Mounting for the charging socket inside a loader's side bay.
- Socket: SB175 housing, 55.5 mm wide, 80 mm long in the plugging direction, 25.5 mm thick. Two 6.6 mm holes go through its thickness on the centre line, 2.3 mm ahead of its middle (toward the mouth) and 26.3 mm behind.
- It lies with its broad side toward a 6 mm mild steel wall. A track throws mud and water against the wall's far side.
- The socket may stand up to 15 mm off the wall.
- Load: 500 N when someone tugs the charger's lead, in any direction, at the plug's end 95 mm ahead of the socket's middle.
- The socket must be replaceable from the bay side only.
- 40 a year.

Screws through the wall would open it to the track's spray, and their far ends couldn't be reached. So a 10 mm block of S235 is laser cut, tapped and welded to the wall, and the wall behind it stays whole.

Two M6 threads match the socket's holes. With M6 × 35 screws, 9.5 mm of thread engages after the 25.5 mm housing, and the tips stop 0.5 mm short of the wall. The wall's own 6 mm would have held less, and only with holes right through.

The block is as wide as the socket, 55.5 mm. It runs from 40 mm behind the socket's middle to 30 mm ahead of it, so both screws have steel all round. The worst tug pulls the plug's end away from the wall: 500 N at 100 mm from the block's middle is 50 N m, only about 11 N per mm of the weld round the block.

CAD program (FreeCAD, mm):

```python
"""Charge pad."""

import FreeCAD as App
import Part
from FreeCAD import Vector

Y = Vector(0, 1, 0)


def grid(us, vs):
    return [(u, v) for u in us for v in vs]


def both(half, centre=0):
    return centre - half, centre + half


SB175, SOCKET_HOLES = (55.5, 25.5), grid([0], both(14.3, -12))  # SB175 housing: width, thickness, two 6.6 holes 28.6 apart
CHARGE_PAD_T = 10


def block(xs, ys, zs):
    return Part.makeBox(xs[1] - xs[0], ys[1] - ys[0], zs[1] - zs[0], Vector(xs[0], ys[0], zs[0]))


def make_charge_pad():
    part = block(both(SB175[0] / 2), (-CHARGE_PAD_T, 0), (-40, 30))
    holes = [Part.makeCylinder(6 / 2, CHARGE_PAD_T + 2, Vector(x, -CHARGE_PAD_T - 1, z), Y) for x, z in SOCKET_HOLES]
    return part.cut(holes)


result = make_charge_pad()
Part.show(result)
```
